When the nose arm of our spraying drone is folded, its metal hinge collar must land on something soft and rest there. The tail arm does the same. That is your part.

Take the hinge pin as datum. The mounting face is flat, 27 mm behind the pin, with a 6 mm hole through 5 mm of metal, 34 mm from the pin toward the fold. Two ribs leave 29.6 mm of width there, measured along the pin.

The collar is a cone about the arm's axis: radius 24.5 mm at 24 mm from the pin, 22.7 mm at 47 mm. It must stop with the arm 86° from its open position, where it points straight away from the mounting face.

A dropped arm brings about 6 J and an estimated peak of 3.6 kN. Sun, rain and pesticide mist are normal. We need 40,000 a year.

A flat pad would meet the cone along a line, so the top of this one is hollowed to the cone's own shape at 86°. The arm then lies in a saddle that also keeps it from sliding sideways.

The block is 19 x 26 mm and stands 8 mm high at its rims. Under the cone, 4 to 7 mm of rubber remain. The estimated 3.6 kN over 19 x 26 mm is about 7 MPa for a moment, which a drop test has to confirm.

EPDM stands sun and water. It is moulded in one shot, with 2° of draft on the sides. A 5.9 mm peg, 4 mm long, places the block in its hole and ends short of the back of the metal; adhesive holds it. The 26 mm side leaves 1.8 mm to each rib.

The model, in build123d:

```python
"""Fold buffer. A rubber saddle on which the cone of the folded nose or tail arm lands"""

from math import radians, tan
from build123d import *

END_FOLD = 86
CONE_START, CONE_END, CONE_R0, CONE_R1 = 24, 47, 24.5, 22.7
FLANGE_BACK, FLANGE_T = -32, 5
BUFFER_Y, BUFFER_SIZE, BUFFER_PEG = -34, (19, 26), 6  # from the pin, toward the fold
CUT = Mode.SUBTRACT
X, Y, Z = Vector(1, 0, 0), Vector(0, 1, 0), Vector(0, 0, 1)


def slope(angle):
    return tan(radians(angle))


def facing(x=0, y=0, z=0, way=Z):
    """A work plane at a point, looking one way."""
    way = Vector(way).normalized()
    across = Y if abs(way.X) > 0.9 else X
    return Plane((x, y, z), x_dir=across - way * across.dot(way), z_dir=way)


def outline(on, points, corner=0):
    """A closed sketch through points."""
    face = Face(Wire.make_polygon([(u, v, 0) for u, v in points]))
    face = face if face.normal_at().Z > 0 else Face(Wire.make_polygon([(u, v, 0) for u, v in reversed(points)]))
    return on * (face.fillet_2d(corner, face.vertices()) if corner else face)


def panel(on, width, height, corner):
    return outline(on, [(u * width / 2, v * height / 2) for u, v in ((-1, -1), (1, -1), (1, 1), (-1, 1))], corner)


def feature(solid, on, mode):
    """Adds or cuts a feature on one work plane, or as a pattern on several."""
    add([solid.transform_shape(plane.reverse_transform) for plane in (on if isinstance(on, list) else [on])], mode=mode)


def turned(profile, on=Plane.XY, mode=Mode.ADD, arc=360):
    """Revolves a profile of (radius, height) about the plane's normal."""
    feature(Solid.revolve(Face(Wire.make_polygon([(r, 0, z) for r, z in profile])), arc, Axis.Z), on, mode)


def peg(on, diameter, length, draft=0, mode=Mode.ADD):
    """A round boss that narrows away from its plane."""
    turned([(0, 0), (diameter / 2, 0), (diameter / 2 - length * slope(draft), length), (0, length)], on, mode)


def pad(on, width, height, corner, length, draft=0, mode=Mode.ADD):
    """A rounded block that narrows away from its plane."""
    foot, less = panel(Plane.XY, width, height, corner), length * slope(draft)
    head = panel(facing(z=length), width - 2 * less, height - 2 * less, corner and max(corner - less, 0.3))
    feature(Solid.make_loft([foot.outer_wire(), head.outer_wire()], ruled=True) if draft else Solid.extrude(foot, Z * length), on, mode)


def cone_radius(x):
    return CONE_R0 + (CONE_R1 - CONE_R0) * (x - CONE_START) / (CONE_END - CONE_START)


on = facing(FLANGE_BACK + FLANGE_T, BUFFER_Y, 0, X)
with BuildPart() as buffer:
    pad(on, *BUFFER_SIZE, 4, 8, 2)
    peg(on.reverse(), BUFFER_PEG - 0.1, FLANGE_T - 1, 2)
    turned([(0, 0), (cone_radius(0), 0), (CONE_R1, CONE_END), (0, CONE_END)], Plane((0, 0, 0), x_dir=Z, z_dir=X.rotate(Axis.Z, -END_FOLD)), CUT)

result = buffer.part
```
